Four posts carry a 380 °C hotplate on a plastic deck that bears only 130 °C, each with up to 28 N, and a fifth, of the same kind, stands on an earth stud and carries nothing. Measured from the top of the deck's collar, this part holds a steel shield 12.55 mm up and meets a wide cooling washer 7.4 mm down, with an M4 stud running through it. The collar's slot is 17 x 15.6 mm, and the post must slide 0.6 mm along it as the plate grows; a wave washer of 15.2 mm bore surrounds the lower end. As little heat as possible may reach the plastic. That makes 100,000 a year.

The part must carry load, block heat and bear a hot stud, which suits steatite, dry-pressed and fired. It has one plain bore, 4.5 mm for the M4 stud.

Above the collar the neck is only 7 mm across. Its section is 22.6 mm², a seventh of what a 15 mm post would have, so it passes a seventh of the heat. The 28 N adds just 1.2 MPa to it.

Heat that still comes down the stud should go past the plastic and not into it. So the lower 7.4 mm is a stout 15 mm hub that leads it to the cooling washer. The hub also centres the wave washer, and has 1 mm each way to slide along the slot.

A flange, 22 x 1.5 mm, rests on the collar. With the hub at the end of its slot it still overlaps the edge by 1.5 mm.

CAD program (CadQuery, mm):

```python
"""Spacer, upright as fitted; z = 0 is its lower end, on the cooling washer, 7.4 mm below the top of the deck's collar."""

import cadquery as cq

WALL = 2.5
DECK = 62
TOP = 105
PLATE_T = 4
M4_CLEAR = 4.5
NUT_T = 3.2
WASHER_T = 1.2
DISC_FITTED = 0.7
WAVE_FITTED = 0.9
TOP_MICA_T = 0.5
LOW_MICA_T = 1
FOIL_T = 0.05
HEATER_PAD_T = 3
PRESSURE_T = 2
SHEET_T = 0.6
SPACER_D, SPACER_HUB_D, SPACER_FLANGE = 7, 15, (22, 1.5)  # the slim neck lets little heat down, and the stout hub leads it past the collar
BEAD_L = NUT_T  # height of a ceramic bead on the stud, above the shield
POST_H = 4
CEILING = TOP - PLATE_T
TRACK_Z = CEILING - TOP_MICA_T - FOIL_T
LOW_MICA_Z = TRACK_Z - LOW_MICA_T
PRESSURE_Z = LOW_MICA_Z - HEATER_PAD_T - PRESSURE_T
BOSS_END = PRESSURE_Z - DISC_FITTED
TRAY_FLOOR = BOSS_END - WASHER_T - NUT_T - BEAD_L
TRAY_Z = TRAY_FLOOR - SHEET_T
SHIELD_Z = TRAY_Z - BEAD_L - NUT_T - SHEET_T
UNDER_DECK = DECK - WALL
SPACER_END = UNDER_DECK - WAVE_FITTED

seat = DECK + POST_H - SPACER_END
spacer = (
    cq.Workplane("XY")
    .circle(SPACER_D / 2)
    .extrude(SHIELD_Z - SPACER_END)
    .union(cq.Workplane("XY").circle(SPACER_HUB_D / 2).extrude(seat))
    .union(cq.Workplane("XY", origin=(0, 0, seat)).circle(SPACER_FLANGE[0] / 2).extrude(SPACER_FLANGE[1]))
    .faces(">Z")
    .workplane(origin=(0, 0, 0))
    .hole(M4_CLEAR)
)

result = spacer
```
